This part carries one load wheel of a pallet truck. The wheel is 60 wide and runs on two ball bearings of 17 bore and 12 width, flush with its sides. It sits between two steel side plates, 8 thick, whose inner faces are 31 from the wheel's middle. The plates have 17 mm holes and may be drilled from their edges. Everything moves in a leg's window that is 80 wide, centred on the wheel.

On a bad joint one wheel can take the leg's whole load, 7.4 kN. The bearings turn and the part must not, nor may it wander sideways into the leg. Floors are dry but dirty, and wheels get changed on site with hand tools. Quantity: 1,600 a year.

The bearings' bore sets the diameter. The axle is turned to 16.964, and 0.008 of zinc all round brings it to 16.98, so the inner rings slide on by hand when a wheel is changed.

Each bearing's middle is 24 from the wheel's middle and each plate's is 35, a lever of 11. With 3.7 kN a side that gives 41 N m, and 41,000 / 482 mm³ = 85 MPa. Plain C45 bears that without hardening. Zinc plating keeps rust off on dirty floors.

The length is 78, flush with the plates' outer faces, which leaves 1 a side to the leg. A head or a nut would not fit there. Instead a 3 mm cross hole, 4 from each end, takes a spring pin through plate and axle. The pins stop both turning and wandering, and drive out with a punch. The holes lie in the middle of the plates, where the bending has run out. Both ends have a 0.5 chamfer to enter the bearings.

The part in OpenSCAD (millimetres):

```openscad
// Load axle. It lies along z from one end; the wheel's middle is at z = 39.

$fn = 96;

LOAD_W = 60;
AXLE_D = 17;
ROCKER_T = 8;
AXLE_GAP = 1;
AXLE_PIN_D = 3;
ROCKER_OFF = LOAD_W / 2 + AXLE_GAP;
EDGE = 0.5;

AXLE_L = 2 * (ROCKER_OFF + ROCKER_T);
AXLE_PINS = [ROCKER_T / 2, AXLE_L - ROCKER_T / 2];

// A rod along z with both ends chamfered.
module chamfered_rod(d, length, edge = EDGE) {
    r = d / 2;
    rotate_extrude()
        polygon([
            [0, 0],
            [r - edge, 0],
            [r, edge],
            [r, length - edge],
            [r - edge, length],
            [0, length]
        ]);
}

difference() {
    chamfered_rod(AXLE_D - 0.02, AXLE_L);
    for (z = AXLE_PINS)
        translate([0, 0, z])
            rotate([0, 90, 0])
                cylinder(d = AXLE_PIN_D, h = 2 * AXLE_D, center = true);
}
```
